All four motors of the pool robot sit in a dry box with their shafts in the water. One common piece should hold a motor, its shaft seal and the joint to the box, and carry the motor's heat, up to about 8 W, into the water. 80,000 a year.

Datum: the motor's face on its axis, outward positive. The motor has a 12 mm centring spigot, 1.4 mm high, an 8 mm shaft and three M3 threads on a 31 mm circle; M3 pan-head screws with their own O-rings fit them. The seal is 8 x 19 x 7. The box's seat has an O-ring groove reaching 45.2 mm across and pilot holes for 3.5 mm screws at (±20, ±20). On the drives, a side frame between +6.5 and +9.5 has a 24.1 mm hole round the shaft, which you may enter. Pump ducts stand on your corners.

Peak motor torque is 2.1 N m, at 0.3 bar of chlorinated or salt water.

Plastic would hold the seal but keep the heat in, so the carrier is aluminium 6061, hard-anodised against chlorine and salt.

A 48 mm square plate, 3.5 mm thick, covers the O-ring groove and reaches the four screws. From it a 23.8 mm nose rises to 8.5 mm and reaches 2 mm into the side frame's hole, with 0.15 mm all round. Cut from solid, the space around the nose would waste about 47% of the block, so at this quantity the blank is forged and only the working surfaces are turned.

Bore and spigot seat are turned about one axis, which keeps seal and shaft concentric: 12.1 mm for the motor's spigot, then 19 mm from +1.5 to the end, exactly the seal's 7 mm. A 1 mm lead-in at 20 degrees saves the seal's edge. The nose wall is 2.4 mm.

The three motor holes lie inside the O-ring, so their screws must seal too; the plate is flat under their heads. At 2.1 N m each carries 2.1 / 0.0155 / 3 = 45 N.

CAD program (CadQuery, mm):

```python
"""Seal carrier. From the motor's face outward; the nose takes a shaft seal 8 x 19 x 7. It leads the motor's heat to the water."""

import math
import cadquery as cq

MOTOR_PCD = 31
EAR = 20
CARRIER_W, CARRIER_T, CARRIER_R, CARRIER_DRAFT, CARRIER_CHAMFER, NOSE_D, NOSE_L = 48, 3.5, 4, 3, 0.5, 23.8, 8.5
SEAL_D, SEAL_Z, SEAL_LEAD, MOTOR_PILOT_D, MOTOR_SCREW_HOLE = 19, 1.5, (1, 20), 12.1, 3.3
CLEAR_D = 4

bore, (lead, angle) = SEAL_D / 2, SEAL_LEAD

plate = cq.Sketch().rect(CARRIER_W, CARRIER_W).vertices().fillet(CARRIER_R)

seat = (
    cq.Workplane("XZ")
    .moveTo(0, 0)
    .lineTo(MOTOR_PILOT_D / 2, 0)
    .lineTo(MOTOR_PILOT_D / 2, SEAL_Z)
    .lineTo(bore - 0.2, SEAL_Z)
    .tangentArcPoint((bore, SEAL_Z + 0.2), relative=False)
    .lineTo(bore, NOSE_L - lead)
    .lineTo(bore + lead * math.tan(math.radians(angle)), NOSE_L)
    .lineTo(0, NOSE_L)
    .close()
    .revolve(360, (0, 0), (0, 1))
)

carrier = (
    cq.Workplane("XY")
    .placeSketch(plate)
    .extrude(CARRIER_T, taper=CARRIER_DRAFT)
    .union(cq.Workplane("XY").circle(NOSE_D / 2).extrude(NOSE_L))
    .edges(cq.selectors.NearestToPointSelector((0, 0, CARRIER_T)))
    .fillet(0.4)
    .faces(">Z")
    .edges()
    .chamfer(CARRIER_CHAMFER)
    .cut(seat)
)

carrier = (
    carrier.copyWorkplane(cq.Workplane("XY"))
    .rarray(2 * EAR, 2 * EAR, 2, 2)
    .circle(CLEAR_D / 2)
    .cutBlind(CARRIER_T)
    .copyWorkplane(cq.Workplane("XY"))
    .polarArray(MOTOR_PCD / 2, 90, 360, 3)
    .circle(MOTOR_SCREW_HOLE / 2)
    .cutBlind(CARRIER_T)
)

result = carrier
```
